- Needed: 144,000 a year, twelve in each servo motor.
- Job: keeps the copper wire in a stator slot off the steel, in a 220 V motor fed by a switching drive.
- The slot, measured from the motor's axis: it runs from 42.5 to 56 mm out, 12.8 mm wide at the inner end and 20 mm at the outer. Its mouth to the bore is 3.8 mm wide.
- Along the axis: 80 mm of steel, with a moulded insulator 2.3 mm thick at each end that has the same slot shape.
- A winding needle 3 mm across works through the mouth after this part is in. Later a flat strip 11.8 mm wide slides in behind the mouth and closes the slot.
- The motor's body reaches 100 °C. The wire is hotter, by an amount still to be measured. Everything is varnished at the end.

Wire can touch steel on the slot's flanks, at its back and behind the tooth tips, so one piece of film covers all of these. It is 0.25 mm thick, cut flat on a steel-rule die and folded hot over a form.

Its two edges turn in behind the tooth tips and leave 4.0 mm open, a little more than the slot's mouth, so the needle doesn't catch them. The closing strip is 11.8 mm wide and laps each lip by 3.9 mm, which makes a long way round for any leakage.

The length is 84.6 mm, through the steel and both end insulators. The film's ends therefore lie 2.3 mm beyond the steel.

The material is PET, which folds well and is cheap. It serves to about 130 °C, so the wire's hottest spot has to be measured and kept below that.

CAD program (CadQuery, mm):

```python
"""Slot liner. It lines the whole slot; its two lips turn in behind the tooth tips."""

import math
import cadquery as cq

STACK_L = 80
SLOTS = 12
TOOTH_W = 9.6
WEDGE_SEAT = 42.5
SLOT_BACK = 56
SLOT_CORNER = 0.6
SLOT_MOUTH = 3.8  # passes the winder's needle, 3 across
FILM = 0.25
LIP_GAP = SLOT_MOUTH + 0.2
INSULATOR_T = 2.3
COIL_STRAIGHT = STACK_L + 2 * INSULATOR_T


def slot_side(along):
    """Half the width of a slot, so far out along its centre line."""
    half = math.pi / SLOTS
    return along * math.tan(half) - TOOTH_W / 2 / math.cos(half)


section = [(x, side * slot_side(x)) for x, side in ((WEDGE_SEAT, -1), (SLOT_BACK, -1), (SLOT_BACK, 1), (WEDGE_SEAT, 1))]

mouth = (
    cq.Workplane("XY")
    .center(WEDGE_SEAT, 0)
    .rect(4 * FILM, LIP_GAP)
    .extrude(COIL_STRAIGHT)
)

liner = (
    cq.Workplane("XY")
    .polyline(section)
    .close()
    .extrude(COIL_STRAIGHT)
    .edges("|Z")
    .fillet(SLOT_CORNER)
    .faces("|Z")
    .shell(-FILM)
    .cut(mouth)
)

result = liner
```
